The throwing wheels of a shuttlecock launcher spin at up to 6,000 rpm, and each needs a hub: 1,600 a year. Measured from the shoulder of the motor's shaft, there are 8.5 mm of plain 10 mm shaft with a 3 mm key, then an M8 thread for a washer 16 mm across and a nut. The motor's plate lies level with that shoulder, and screw heads 2.75 mm high stand on it on a 50 mm circle. The hub carries a soft tread, 140 mm inside and 150 mm outside, which must cover the band from 6 to 54 mm above the shoulder. It is later moulded round the hub and bonded to it, and must also be locked so that it can't peel. Motor torque is 0.3 N m at peak. Balance matters.

At this speed the hub must run true and be light, so I turn it from 6061 as a cup that is open at the top. The rim is 140 mm outside, 48 mm high and 2.5 mm thick. Its own mass stresses it little: 2,700 × 44² is 5 MPa.

The floor is only 3 mm thick. Below it a boss 22 mm across and 6 mm long lifts the wheel clear of the screw heads by 3.25 mm. Boss and floor together make 9 mm, just over the plain part of the shaft, so the nut clamps the hub against the shoulder and not against its own thread. The nut sits inside the cup. The 10 mm bore is reamed and has a broached keyway for the 3 mm key.

Twenty-four 6 mm holes in two rows let the tread's material flow through the rim and lock behind it. They are evenly spaced, so they don't upset the balance. That alone isn't enough: at 6,000 rpm, grade G6.3 allows the centre of mass only 0.01 mm off the axis, which turning and moulding won't hold. So each wheel is balanced with its tread on, by spot drilling the floor. The rim is masked during anodising so that it can be primed.

The model, in CadQuery:

```python
"""Wheel hub, boss down. z = 0 is the floor's underside, 6 mm above the shaft's shoulder."""

import cadquery as cq

EDGE = 0.5
WHEEL_D = 150
WHEEL_H = 48
TREAD = 5
RIM = 2.5
WHEEL_FLOOR = 3
WHEEL_BOSS, WHEEL_BOSS_H, WHEEL_BORE, WHEEL_KEY = 22, 6, 10, 3
RIVET_D = 6
RIVETS = 12
RIVET_H = (14, 36)

RIM_D = WHEEL_D - 2 * TREAD
RIM_INSIDE = RIM_D / 2 - RIM
WHEEL_HUB_SHAPE = [
    (WHEEL_BOSS / 2 - EDGE, -WHEEL_BOSS_H),
    (WHEEL_BOSS / 2, -WHEEL_BOSS_H + EDGE),
    (WHEEL_BOSS / 2, 0),
    (RIM_D / 2, 0),
    (RIM_D / 2, WHEEL_H),
    (RIM_INSIDE + EDGE, WHEEL_H),
    (RIM_INSIDE, WHEEL_H - EDGE),
    (RIM_INSIDE, WHEEL_FLOOR + 1),
    (RIM_INSIDE - 1, WHEEL_FLOOR),
    (WHEEL_BORE / 2, WHEEL_FLOOR),
    (WHEEL_BORE / 2, -WHEEL_BOSS_H + EDGE),
    (WHEEL_BORE / 2 + EDGE, -WHEEL_BOSS_H),
]
KEYWAY_TO = WHEEL_BORE / 2 + 1.4  # DIN 6885

hub = cq.Workplane("XZ").polyline(WHEEL_HUB_SHAPE).close().revolve(360, (0, 0, 0), (0, 1, 0))

keyway = (
    cq.Workplane("XY", origin=(KEYWAY_TO / 2, 0, -WHEEL_BOSS_H))
    .rect(KEYWAY_TO, WHEEL_KEY)
    .extrude(WHEEL_BOSS_H + WHEEL_FLOOR)
)
hub = hub.cut(keyway)

rivet_holes = (
    cq.Workplane("YZ", origin=(RIM_D / 2, 0, 0))
    .pushPoints([(0, h) for h in RIVET_H])
    .circle(RIVET_D / 2)
    .extrude(-2 * RIM)
)
for k in range(RIVETS):
    hub = hub.cut(rivet_holes.rotate((0, 0, 0), (0, 0, 1), k * 360 / RIVETS))

result = hub
```
